- Top of a small humanoid's torso: holds the neck servo and both shoulder servos. 1,000 a year.
- Datum: neck axis at the neck servo's top face; x across, y rearward, z up.
- Neck servo below: 13 mm collar, 1 mm high; M2 threads at x ±8, y 13 and 28.
- Shoulder servos between: outer end faces at x ±60.5, axes at y 0, z -12, same collar; M2 threads 13 and 28 below the axis, y ±8.
- Torso frame below, touching z 0: M2 nuts at x ±27 and ±35, y ±14.5.
- Two covers lie flat on top, ahead of y -15 and behind y 23. Their M2 screws come from above at x ±50, y -19 and 27.
- At the sides, stay between y -24.4 and 36.
- A moving 2.4 mm lead leaves each side at z -18, near the rear. A self-adhesive rubber edging strip, 0.8 mm thick, keeps it off the sheet's cut edge.
- Worst load: 9 N upward, 170 mm out from a shoulder servo's end face.

Three servos must hang from one piece at right angles, so I fold an inverted U from 1.5 mm 5052-H32, laser-cut and bent. Its inside width is 121 mm, which puts each wall flat against a shoulder servo.

- The walls reach z -43, 3 mm past the lowest screw row.
- The 9 N load makes 1.5 N m at the wall. Over screw rows 15 mm apart, that is about 51 N a screw.
- 14 mm holes clear the 13 mm collars.
- The twelve screws for the neck servo and the frame are countersunk, because the covers' flanges overlap some of them.
- Four 4.2 mm holes take self-clinching M2 nuts for the covers, since 1.5 mm of aluminium is too thin for a lasting M2 thread.
- A notch 10 mm wide and 10 mm deep opens to the rear in each wall, so the arm's lead is laid in sideways, without threading its plug through. The edging strip leaves 8.4 mm of the width for the 2.4 mm lead.

The model, in CadQuery:

```python
"""Neck deck. An inverted U: the neck servo hangs under its top, a shoulder servo inside each wall.
The brief's z 0, the neck servo's top face, lies at z = 76 here; x and y are the same."""

import cadquery as cq

T = 1.5
M2_CLEAR = 2.4
CLINCH_HOLE = 4.2
SHOULDER_Z = 64
NEAR = 13
FAR = 28
ROW = 8
SUNK_HOLE, SUNK_D = 2.4, 4.5  # countersinks for ISO 10642 M2
DECK_Z, DECK_X, DECK_FRONT, DECK_BACK, DECK_SIDE_Z = 76, 60.5, -24, 32, 33
COLLAR_HOLE, LEAD_NOTCH_W, LEAD_NOTCH_L, LEAD_NOTCH_Z = 14, 10, 10, 58
FRAME_SCREW_Y = 14.5
FRAME_TOP_SCREWS = (27, 35)
COVER_SCREW_X = 50
COVER_SCREW_IN = 5
SIDES = (-1, 1)
FOUR_HOLES = [(x, s * ROW) for x in (NEAR, FAR) for s in SIDES]

COVER_SCREWS = [(u * COVER_SCREW_X, y) for y in (DECK_FRONT + COVER_SCREW_IN, DECK_BACK - COVER_SCREW_IN) for u in SIDES]
EAR_SCREWS = [(u * x, v * FRAME_SCREW_Y) for v in SIDES for x in FRAME_TOP_SCREWS for u in SIDES]

depth, height = DECK_BACK - DECK_FRONT, DECK_Z - DECK_SIDE_Z
base = cq.Workplane("XY", origin=(0, DECK_FRONT, DECK_SIDE_Z))
inside = (
    base.box(2 * DECK_X, depth, height, centered=(True, False, False))
    .edges("|Y and >Z")
    .fillet(T)
)
deck = (
    base.box(2 * (DECK_X + T), depth, height + T, centered=(True, False, False))
    .edges("|Y and >Z")
    .fillet(2 * T)
    .cut(inside)
    .edges("|X and <Z")
    .fillet(8)
)

deck = (
    deck.faces(">Z")
    .workplane(origin=(0, 0, 0))
    .pushPoints([(0, 0)])
    .hole(COLLAR_HOLE)
    .pushPoints(COVER_SCREWS)
    .hole(CLINCH_HOLE)
    .pushPoints([(y, x) for x, y in FOUR_HOLES] + EAR_SCREWS)
    .cskHole(SUNK_HOLE, SUNK_D, 90)
)

side_holes = (
    cq.Workplane("YZ", origin=(0, 0, SHOULDER_Z))  # about the shoulder pitch axis
    .circle(COLLAR_HOLE / 2)
    .pushPoints([(y, -x) for x, y in FOUR_HOLES])
    .circle(M2_CLEAR / 2)
    .extrude(2 * DECK_X, both=True)
)
lead_notches = (
    cq.Workplane("YZ", origin=(0, DECK_BACK, LEAD_NOTCH_Z))
    .slot2D(2 * LEAD_NOTCH_L, LEAD_NOTCH_W)  # the arm's lead
    .extrude(2 * DECK_X, both=True)
)

result = deck.cut(side_holes).cut(lead_notches)
```
